Six of these hold the upper deck of a small quadcopter above its middle deck, so 9,000 a year.

The gap between the decks is 30 mm. Both decks are 2.5 mm thick, and an M3 x 8 screw comes through each into the post's ends, on one axis. Assemblers fit the lower screw first and must be able to hold the post against the torque. Motor leads pass some posts about 3 mm from the axis, and a plastic sleeve with a 6.1 mm bore slides over others. The 600 g battery on the upper deck pushes with about 50 N in all; crashes push sideways. Outdoor use; keep it light.

The battery's push hardly matters here: 50 N on even one post gives 50 / 9.5 mm² = 5.3 MPa at its end faces. Crashes matter more. If the decks hold both ends square, a side force bends each end with a lever of 15 mm, and the end face, a ring of 5 mm outside and 3.6 mm inside, has a section modulus of 9.0 mm³. At the 276 MPa where 6061-T6 yields, that allows 276 x 9.0 / 15 = 166 N a post, or about 1,000 N on all six, which is the 600 g battery stopped at some 170 times gravity. A harder crash can bend the posts, and the leads and the sleeve leave no room for thicker ones, so bent posts must be replaced. The screws and the room around the post set its size.

I take 5 mm hexagon bar in 6061-T6. Its flats give a spanner or gripper a hold, which round bar would not. It measures 5.8 mm over the corners, so it passes the 6.1 mm sleeve and just clears the leads. Around the M3 thread 1 mm of wall remains at the flats.

The bar is turned to 30 mm, and its corners are chamfered so that they don't dig into the decks. Each screw reaches 8 - 2.5 = 5.5 mm in. The thread is 7 mm deep in a 9 mm hole, so the screw clamps before it runs out of thread, and 12 mm stays solid in the middle. Black anodising protects the outside; the threads are masked.

The part in CadQuery (millimetres):

```python
"""Post."""

import math

import cadquery as cq

M3 = 3
POST_H = 30
POST_AF, POST_THREAD, POST_DRILLED = 5, 7, 9  # six-sided, so that a gripper or spanner takes the screws' torque
CHAMFER = 0.3


def turned(profile):
    """A solid of revolution about z from (radius, z) points."""
    return cq.Workplane("XZ").polyline(profile).close().revolve(360, (0, 0), (0, 1))


across = POST_AF
length = POST_H
d = M3
pitch = 0.5
tapped = POST_THREAD
drilled = POST_DRILLED

bar = (
    cq.Workplane("XY")
    .polygon(6, across / math.cos(math.pi / 6))
    .extrude(length)
    .intersect(turned([(0, 0), (across / 2, 0), (across / 2 + 1, 1), (across / 2 + 1, length - 1), (across / 2, length), (0, length)]))
)
for end in (">Z", "<Z"):
    bar = bar.faces(end).workplane().cskHole(d, d + 2 * CHAMFER, 90, depth=tapped)
    bar = bar.faces(end).workplane().hole(d - pitch, drilled)

result = bar
```
